- Insulating core of a male four-pin M8 plug to IEC 61076-2-104: holds the contacts and carries a rotating coupling sleeve.
- Datum: plug mouth, z towards the cable.
- Socket nose enters a cup of 5.5 mm bore, 6.5 mm deep.
- Pins: 1 mm, at x ±1.7, y 0.5 and x ±1.075, y -1.45. Their collars, 1.4 mm across, rest at z 13.2.
- Coupling sleeve: bore 6.2 mm, front face at z 2 and 6.85 mm across. It slides on from the cable end and turns freely. It pushes forward with 190 N when tightened.
- A soft cable boot is formed round the rear from z 11.4. It must not pull off at 80 N.
- -25 to 55 °C, IP67.
- Quantity: 100,000 a year.

Contacts must stay insulated while the cup's rim takes the coupling force. PA6 is tough enough for a thin cup and grips pressed pins.

A lip of 6.7 mm, 2 mm long, stops the sleeve. The ring between 6.2 and 6.7 mm has 5.1 mm², so 190 N gives 37 MPa, to be tested with the plastic warm and moist. Behind it the seat is 6.1 mm across, 0.05 mm clear of the sleeve all round. That leaves only 0.3 mm of wall over the cup. The cup is therefore moulded at the lip's thickness, which fills more easily, and the seat is turned afterwards.

The cup's bore has 0.5° of draft to release the core. Pin holes are 0.96 mm for 1 mm pins and 6.7 mm long, which keeps the pins straight.

A groove 0.7 mm wide and 0.3 mm deep, from z 11.9, locks the boot lengthwise. It leaves 0.6 mm of full diameter behind it as the shoulder.

CAD program (CadQuery, mm):

```python
"""Plug insert. Insulating cup and pin carrier in one, with a groove that keys the overmould."""

from math import radians, tan
import cadquery as cq

DRAFT = 0.5
LIP_D, LIP_L, LIP_R, CUP_D, CUP_L = 6.7, 2, 0.3, 5.5, 6.5
INSERT_D = 6.1
INSERT_L = 13.2
KEY_D = 5.5
KEY_AT = 11.9
KEY_END = 12.6
PIN_HOLE = 0.96
PINS = [(way * apart / 2, y) for way in (1, -1) for apart, y in ((3.4, 0.5), (2.15, -1.45))]


def turned(*points):
    """A solid of revolution about Z through (diameter, z) points."""
    return (
        cq.Workplane("XZ")
        .polyline([(d / 2, z) for d, z in points])
        .close()
        .revolve(360, (0, 0), (0, 1))
    )


floor = CUP_D - 2 * CUP_L * tan(radians(DRAFT))
result = (
    turned((0, CUP_L), (floor, CUP_L), (CUP_D, 0), (LIP_D, 0), (LIP_D, LIP_L), (INSERT_D, LIP_L), (INSERT_D, KEY_AT),
           (KEY_D, KEY_AT), (KEY_D, KEY_END), (INSERT_D, KEY_END), (INSERT_D, INSERT_L), (0, INSERT_L))
    .faces("<Z").edges(cq.selectors.RadiusNthSelector(-1)).fillet(LIP_R)
    .faces(">Z").workplane(origin=(0, 0, INSERT_L)).pushPoints(PINS).hole(PIN_HOLE)
)
```
